Hand-pushed slider that tensions a curtain robot's hook. Datum: hook axis at its cross pin's lowest position; x outward, y across, z up.
- Hook stem 3 mm, ending at z -2; cross pin 1.5 x 8 along y, rising 20 mm and stopped at both ends. Side load at the upper guide: 25 N.
- Spring 6 mm outside, z 1.25 to 36.7, on a 6 x 0.5 washer; pushes up with 27 N. Both go in before the stem.
- Housing: grooves x -3.65 to -1.95, outside y ±9.8; stops at z -23.9 and 39.2. Travel 20.4.
- Latch lever: pin 2 mm, knurl 2.1 x 3, along y at x 7.6, z 24.7; fork 4.6 wide, 2.45 above the pin; back at x 5.3, tail up to z 33, to be stopped from swinging out.
- Two return springs, bore 2.4, at y ±6.2, z 8.5, length 7.4.
- 200,000 yearly, unlubricated.

It slides dry on plastic under a spring load, so I choose acetal, injection moulded. The stops are 63.1 mm apart and the travel is 20.4, which makes the carriage 42.7 mm long.

Rails 1.3 mm thick reach to y ±14 in the 1.7 mm grooves. Low fences run 0.15 mm clear of the groove's edges and keep it central.

The spring lies in a channel 6.4 mm wide that is open at the back, so washer and spring go in sideways and rest on ledges until the cross pin is in. A 2.5 mm head takes the 27 N. The cross pin runs in slots 1.8 mm wide and 21.5 mm long, whose ends stop the hook and whose sides keep it from turning.

In front, a tongue 4 mm wide with a 2.0 mm bore grips the pin's 2.1 mm knurl. A small block above it stops the lever's tail after 0.1 mm, and two 2 mm pegs hold the return springs.

The model, in build123d:

```python
"""Carriage. The brief's datum lies at x 40, y 0, z 33 here; the axes point the same way."""

from build123d import *

DRAFT = 0.5
RIB, FUNNEL = 1.2, 0.5  # thickness of the fences and the channel's floor; chamfer that leads the rails into their grooves
HOOK_X = 40
HOOK_WIRE = 3
CROSS_PIN_Z = 33
CROSS_PIN_D = 1.5
HOOK_STROKE = 20
LEVER_BACK = 45.3
TAIL_TOP = 66
TAIL_STOP_Z = 64.5
TAIL_PLAY = 0.1
PIVOT = (47.6, 57.7)
PIVOT_D = 2
TONGUE_R = 2.1
TONGUE_Y = 2
RAIL_X, RAIL_T, RAIL_Y, GUIDE_Y, SLIDE_PLAY = 36.6, 1.3, 14, 9.8, 0.15
CARRIAGE_BOTTOM, CARRIAGE_TOP, CARRIAGE_FRONT, CARRIAGE_HEAD = 29.5, 72.2, 43.3, 2.5
CHANNEL_Y, CHEEK_Y, BRIDGE_X, BRIDGE_Z = 3.2, 4.5, 44.8, 55
WASHER_T = 0.5
SPRING_SEAT = CROSS_PIN_Z + CROSS_PIN_D / 2 + WASHER_T
PEG_Y, PEG_Z, PEG_D, PEG_L = 6.2, 41.5, 2, 1.1
PEGS = [(PEG_Y, PEG_Z), (-PEG_Y, PEG_Z)]
MID = Align.CENTER
HIGH = Align.MAX
HANGING = (MID, MID, HIGH)


def across(y):
    """The sketch plane at that y, seen from -y; it extrudes toward -y."""
    return Plane.XZ.offset(-y)


def strip(x0, x1, y0, y1, mode=Mode.ADD):
    """A rectangle in the open sketch, by its sides."""
    with Locations(((x0 + x1) / 2, (y0 + y1) / 2)):
        Rectangle(abs(x1 - x0), abs(y1 - y0), mode=mode)


def discs(points, diameter, mode=Mode.ADD):
    """Circles in the open sketch."""
    with Locations(*points):
        Circle(diameter / 2, mode=mode)


def cross_pin_slot():
    """The cross pin's track, whose ends stop the hook."""
    with BuildSketch() as slot:
        with Locations((HOOK_X, CROSS_PIN_Z + HOOK_STROKE / 2)):
            SlotOverall(HOOK_STROKE + CROSS_PIN_D, CROSS_PIN_D + 2 * SLIDE_PLAY, rotation=90)
    return slot.sketch


def spring_channel():
    """The room for spring and stem. Its ledges carry the washer and the spring until the cross pin is in, and back the stem up while that is driven."""
    ledge, mouth = SPRING_SEAT - WASHER_T - 0.05, Plane.YZ.offset(CARRIAGE_FRONT)
    with BuildPart() as channel:
        with BuildSketch(mouth):
            strip(-CHANNEL_Y, CHANNEL_Y, ledge, CARRIAGE_TOP - CARRIAGE_HEAD - 0.03)
            strip(-HOOK_WIRE / 2 - SLIDE_PLAY, HOOK_WIRE / 2 + SLIDE_PLAY, CARRIAGE_BOTTOM + RIB, ledge)
        extrude(amount=RAIL_X - CARRIAGE_FRONT, taper=-DRAFT)
    return channel.part


back, rail_face = Plane.YZ.offset(RAIL_X), Plane.YZ.offset(RAIL_X + RAIL_T)
with BuildPart() as carriage:
    with BuildSketch(back):  # rails
        strip(-RAIL_Y, RAIL_Y, CARRIAGE_BOTTOM, CARRIAGE_TOP)
    extrude(amount=RAIL_T)
    chamfer(carriage.faces().sort_by(Axis.X)[-1].edges().filter_by(Axis.Z), FUNNEL)
    with BuildSketch(rail_face):  # cheeks
        strip(-CHEEK_Y, CHEEK_Y, CARRIAGE_BOTTOM, CARRIAGE_TOP)
    extrude(amount=CARRIAGE_FRONT - RAIL_X - RAIL_T, taper=DRAFT)
    chamfer(carriage.faces().sort_by(Axis.X)[-1].edges().sort_by(Axis.Z)[0], 0.7)
    with BuildSketch(rail_face):  # fences that run on the guide ribs, and the pawl springs' pegs
        for way in (-1, 1):
            strip(way * (GUIDE_Y - SLIDE_PLAY - RIB), way * (GUIDE_Y - SLIDE_PLAY), CARRIAGE_BOTTOM, CARRIAGE_TOP)
        discs(PEGS, PEG_D)
    extrude(amount=PEG_L)
    with BuildSketch(Plane.YZ.offset(CARRIAGE_FRONT)):  # bridge
        strip(0.2 - CHEEK_Y, CHEEK_Y - 0.2, BRIDGE_Z, CARRIAGE_TOP - 0.2)
    extrude(amount=BRIDGE_X - CARRIAGE_FRONT, taper=DRAFT)
    with BuildSketch(Plane.YZ.offset(BRIDGE_X)):  # stop for the lever's tail
        strip(-CHANNEL_Y, CHANNEL_Y, TAIL_STOP_Z, TAIL_TOP + 0.5)
    extrude(amount=LEVER_BACK - TAIL_PLAY - BRIDGE_X)
    with BuildSketch(across(0)):  # tongue for the lever
        strip(BRIDGE_X, PIVOT[0], PIVOT[1] - TONGUE_R, PIVOT[1] + TONGUE_R)
        discs([PIVOT], 2 * TONGUE_R)
    extrude(amount=TONGUE_Y, both=True)
    add(spring_channel(), mode=Mode.SUBTRACT)
    with BuildSketch(across(0)):
        add(cross_pin_slot())
        discs([PIVOT], PIVOT_D)
    extrude(amount=CHEEK_Y + 1, both=True, mode=Mode.SUBTRACT)
    with Locations((HOOK_X, 0, CARRIAGE_TOP)):
        Cylinder(HOOK_WIRE / 2 + SLIDE_PLAY, CARRIAGE_HEAD + 1, align=HANGING, mode=Mode.SUBTRACT)

result = carriage.part
```
